- Job: closes the inner side of the left pillar of a serving robot, hiding a metal core and cables from the space where a dish tub is lifted in and out.
- Datum: the robot's vertical axis and the floor; front is -y, left is +x.
- The core's flat inner face is 192.4 mm from the axis, at 128 degrees from the front. It has M3 threads at heights of 450 and 510.
- The outer shell turns inward at both edges of the pillar. Those returns are at about y = 65 and y = 161, with corners of 73.5 mm radius in front and 33.5 behind, where they run into a soffit at a height of 725 and sills at about 396, and their ends lie on a radius of 188.5. From its corner the front sill falls toward the front at 18.8 degrees; the rear one is level.
- Below, a liner of the same inner radius ends at a height of 425.
- Above, a shelf panel of radius 188.1 spans heights from 723.3 to 726.3.
- Nothing may stand inside radius 188.5.
- Wiped daily, knocked by the tub. Visible. 2,000 a year.

It is a visible, curved skin with shaped edges, so I mould it in white PC-ABS, 2.5 mm thick. The inner face lies on the 188.5 radius, flush with the liner and the shell's returns.

The wall's back is then at 191, which leaves 1.4 mm to the core. Two short bosses, 10 mm across, fill that gap at the screws, so tightening them doesn't dish the wall. The M3 heads are countersunk, since the tub passes close by.

The edges follow the shell's returns with a gap of 0.2 mm, including the large front corners, so the cover flares forward toward the top. It starts 0.2 above the liner and runs up to 728. There it stands behind the edge of the shelf panel, which hides its end and keeps the top from coming inward. That is why two screws in the lower part are enough.

CAD program (CadQuery, mm):

```python
"""Pillar cover left."""

import math
import cadquery as cq

CLEAR = {3: 3.4, 4: 4.5, 5: 5.5, 6: 6.6, 8: 8.5}  # clearance holes by thread
SUNK = 2.24  # ISO 10642 head over thread
THIN_WALL = 2.5
BODY_WALL = 3.5
SEAM_GAP = 0.2
DRAFT = 0.6  # the shell's returns lean so far along x to leave their mould, and the cover's edges follow them
WELL_R = 188.5
SILL_Z, SILL_SLOPE = 378, 18.8  # the front sill's height at y = 0, and its slope in degrees
PILLAR_FRONT, PILLAR_REAR, FRONT_CORNER, REAR_CORNER = 61, 165, 70, 30
REAR_SILL = 400
SOFFIT_Z = 721.5
COLLAR_SEAM = 87
LINER_TOP = 425
COVER_TOP, COVER_SCREW_Z = 728, (450, 510)
CORE_AZIMUTH = 128
CORE_HALF = [(14, 192.4), (41, 187.9), (42.5, 198.2), (14, 202.3)]  # across, out


def sin(degrees):
    return math.sin(math.radians(degrees))


def cos(degrees):
    return math.cos(math.radians(degrees))


def tan(degrees):
    return math.tan(math.radians(degrees))


def polar(radius, azimuth):
    return (radius * sin(azimuth), -radius * cos(azimuth))


def block(x=(-400, 400), y=(-400, 400), z=(-100, 1200)):
    return cq.Workplane(origin=(x[0], y[0], z[0])).box(x[1] - x[0], y[1] - y[0], z[1] - z[0], centered=False)


def drum(radius, z=(-100, 1200)):
    return cq.Workplane(origin=(0, 0, z[0])).circle(radius).extrude(z[1] - z[0])


def facing(azimuth, radius, z=0):
    """An upright plane that looks outward."""
    return cq.Plane((*polar(radius, azimuth), z), (cos(azimuth), sin(azimuth), 0), (*polar(1, azimuth), 0))


def countersink(plane, thread, depth=20):
    """A clearance hole with the seat of an ISO 10642 head, down from the plane."""
    head, bore = SUNK * thread / 2, CLEAR[thread] / 2
    profile = [(0, 1), (head, 1), (head, 0), (bore, bore - head), (bore, -depth), (0, -depth)]
    tool = cq.Workplane("XZ").polyline(profile).close().revolve(360, (0, 0), (0, 1))
    return cq.Workplane(obj=tool.val().moved(cq.Location(plane)))


def sill(y):
    return SILL_Z + y * tan(SILL_SLOPE)


def windows(grow):
    """The shell's openings before and behind the pillar, for the +x side, drafted along x from the plane x = COLLAR_SEAM."""
    front = [(-260, sill(-260)), (PILLAR_FRONT, sill(PILLAR_FRONT)), (PILLAR_FRONT, SOFFIT_Z - 0.5), (-260, SOFFIT_Z + 3)]
    rear = [(260, REAR_SILL), (PILLAR_REAR, REAR_SILL), (PILLAR_REAR, SOFFIT_Z), (260, SOFFIT_Z + 1)]
    start = -30
    narrowed = grow - (COLLAR_SEAM - start) * tan(DRAFT)  # the openings widen towards +x
    openings = []
    for corners, radius in ((front, FRONT_CORNER), (rear, REAR_CORNER)):
        outline = cq.Wire.makePolygon([cq.Vector(start, *c) for c in corners], close=True)
        pillar_side = [v for v in outline.Vertices() if abs(v.Center().y - corners[1][0]) < 0.1]
        outline = outline.fillet2D(radius, pillar_side)
        openings.append(
            cq.Workplane("YZ", origin=(start, 0, 0))
            .newObject(outline.offset2D(narrowed, "intersection"))
            .toPending()
            .extrude(280, taper=-DRAFT)
        )
    return openings


def make_pillar_cover_left():
    cover = drum(WELL_R + THIN_WALL, (LINER_TOP + SEAM_GAP, COVER_TOP)).intersect(block(x=(0, 400), y=(10, 178)))
    for z in COVER_SCREW_Z:
        boss = cq.Solid.makeCone(5.2, 5, CORE_HALF[0][1] - WELL_R - 1)
        cover = cover.union(cq.Workplane(obj=boss.moved(cq.Location(facing(CORE_AZIMUTH, WELL_R + 1, z)))))
    for tool in (drum(WELL_R), *windows(BODY_WALL + SEAM_GAP)):
        cover = cover.cut(tool)
    for z in COVER_SCREW_Z:
        cover = cover.cut(countersink(facing(CORE_AZIMUTH + 180, -WELL_R, z), 3))
    return cover


result = make_pillar_cover_left()
```
